This is the body of a roller pump that squeezes pesticide through a soft hose of 12 mm bore and 18 mm outside; each drone has two pumps, so 20,000 bodies are needed a year. From the shaft's axis and the motor's mounting plate, three rollers of 22 mm circle at 26 mm radius, between 8.7 and 31.3 mm above the plate, and must pinch the hose shut over half a turn; the hose's end fittings leave side by side, 33 mm either side of the axis and 20 mm up, through a wall 56 mm below the axis, each with a 12 mm neck between collars 2.95 mm apart. The motor has a 22 mm pilot and four M4 screws at 17.5 mm radius, a removable cover with the shaft's outer bearing starts at 35.4 mm, and the hose is changed in the field.

The track's radius follows from the hose. The rollers reach 26 + 11 = 37 mm and the two hose walls are 6 mm thick together. A track of 42 mm leaves a 5 mm gap, so the walls are squeezed by 1 mm and the hose shuts.

The body is an open pan, round above for the track and square below for the ports, with 2.5 mm walls. It is injection moulded in PA6-GF30, which is stiff enough to hold the gap. Draft is only 0.6 degrees, because it tilts the track: over a roller's length the gap changes from 4.9 to 5.1 mm.

Both ports are slots open toward the cover. The hose drops in with its fittings on, and their collars straddle the wall with 0.45 mm of play. Four bosses outside the walls take the cover's screws. The floor has a 22.1 mm hole that centres on the motor's pilot, and clearance holes for the motor's screws.

The model, in CadQuery:

```python
"""Pump housing. The track is the upper half round; both ports point along -y."""

import math
import cadquery as cq

DRAFT = 1
CLEAR = {3: 3.4, 4: 4.5, 5: 5.5, 6: 6.6, 8: 8.4}


def polar(r, angle, centre=(0, 0)):
    a = math.radians(angle)
    return centre[0] + r * math.cos(a), centre[1] + r * math.sin(a)


PUMP_TUBE, TRACK_R, PUMP_WALL, PUMP_H, PORT = (12, 18), 42, 2.5, 35.4, 56  # 19 ml a turn: 11 litres a minute at 600 rpm
PUMP_TUBE_R = TRACK_R - PUMP_TUBE[1] / 2
PUMP_TUBE_Z = 20
PUMP_MOTOR_SCREWS = [polar(17.5, a) for a in (45, 135, 225, 315)]
PUMP_COVER_SCREWS = [polar(47.5, 50), polar(47.5, 130), (-47.5, -44), (47.5, -44)]


def level(z):
    """Sketch in x and y, growing along +z."""
    return cq.Workplane("XY", origin=(0, 0, z))


def upright(y):
    """Sketch in x and z, growing along -y."""
    return cq.Workplane("XZ", origin=(0, y, 0))


PILOT_D = 22


def pump_plan(r):
    return (
        level(PUMP_H)
        .moveTo(r, 0)
        .threePointArc((0, r), (-r, 0))
        .lineTo(-r, TRACK_R - PORT - r)
        .lineTo(r, TRACK_R - PORT - r)
        .close()
    )


def pump_ports():
    ports = (
        upright(2 - PORT)
        .pushPoints([(PUMP_TUBE_R, PUMP_TUBE_Z), (-PUMP_TUBE_R, PUMP_TUBE_Z)])
        .circle(12.2 / 2)
        .extrude(8)
    )
    for x in (PUMP_TUBE_R, -PUMP_TUBE_R):
        slot = (
            upright(2 - PORT)
            .polyline([
                (x + 6.05, PUMP_TUBE_Z),
                (x + 6.5, PUMP_H + 1),
                (x - 6.5, PUMP_H + 1),
                (x - 6.05, PUMP_TUBE_Z),
            ])
            .close()
            .extrude(8)
        )
        ports = ports.union(slot)
    return ports


r = TRACK_R + 0.15
cover_bosses = level(PUMP_H).pushPoints(PUMP_COVER_SCREWS).circle(8 / 2).extrude(-14, taper=DRAFT)
cover_holes = level(PUMP_H).pushPoints(PUMP_COVER_SCREWS).circle(2.3 / 2).extrude(-9)
motor_holes = level(0).pushPoints(PUMP_MOTOR_SCREWS).circle(CLEAR[4] / 2).extrude(PUMP_WALL)
pilot = level(0).circle((PILOT_D + 0.1) / 2).extrude(PUMP_WALL)

result = (
    pump_plan(r + PUMP_WALL)
    .extrude(-PUMP_H, taper=0.6)
    .union(cover_bosses)
    .cut(pump_plan(r).extrude(PUMP_WALL - PUMP_H, taper=0.6))
    .cut(pump_ports())
    .cut(cover_holes)
    .cut(motor_holes)
    .cut(pilot)
)
```
